One bar turns the three blades of a 480 V switch together, through 30 degrees. It also has to keep the phases apart, and apart from the earthed steel at its ends. We make 500 switches a year.

Positions along the bar, from the middle blade:

- Blades: copper, 2.28 mm thick, at −40, 0 and 40. Each has a hexagonal hole 16.1 mm across flats.
- Crank: steel, from 62.7 to 69.05, with the same hole. It drives the bar with an estimated 1.7 Nm.
- Side frames: steel, 2.28 mm thick, inner faces at ±69.3, with 9.65 mm bearing holes.
- A lever sweeps past the crank's end of the bar at 75.4.

In assembly the blades already stand loosely in their clips. The bar is pushed through them from the crank's end, before the frames go on.

The bar touches all three phases, so it must be an insulator, yet stiff enough to move the blades as one. Pultruded glass-fibre polyester comes as hexagonal bar, 15.875 mm across flats. It drives blades and crank by its shape, with no pins or keys. Between neighbouring blades lie 37.7 mm of bar, and 21.6 mm between the last blade and the crank.

It is sawn to length, and only its ends are turned. The journals are 9.4 mm, 0.25 mm under their holes. The shoulders stand at ±69.1, which leaves 0.2 mm of end play at each frame. The journals run on to ±74, through the frames but short of the lever.

The end that goes in first has a cone, from 11 to 18.4 mm over 6 mm. It lifts each loose blade into line before the flats have to match.

In torsion, 1,700 / (π × 15.875³ / 16) gives about 2.2 MPa, so the size follows the blades' holes and not strength.

The model, in OpenSCAD:

```openscad
// Crossbar.

$fn = 96;

FRAME_X = 69.3;
HEX = 15.875;
JOURNAL = 9.4;
BAR_END = 74;
SHOULDER = FRAME_X - 0.2;
LEAD_IN = [11, 18.4, 6];  // cone at the crossbar's lower shoulder: two diameters and the length
CHAMFER = 1;

module hex_bar() {
    cylinder(r = HEX / 2 / cos(30), h = 2 * SHOULDER, center = true, $fn = 6);
}

// the cone centres each blade as the bar goes in
module lead_in() {
    small = LEAD_IN[0];
    large = LEAD_IN[1];
    length = LEAD_IN[2];
    translate([0, 0, -SHOULDER])
        rotate_extrude()
            polygon([
                [0, 0], [small / 2, 0], [large / 2, length],
                [large / 2, 2 * SHOULDER], [0, 2 * SHOULDER]
            ]);
}

module journal() {
    hull() {
        cylinder(d = JOURNAL, h = 2 * (BAR_END - CHAMFER), center = true);
        cylinder(d = JOURNAL - 2 * CHAMFER, h = 2 * BAR_END, center = true);
    }
}

union() {
    intersection() {
        hex_bar();
        lead_in();
    }
    journal();
}
```
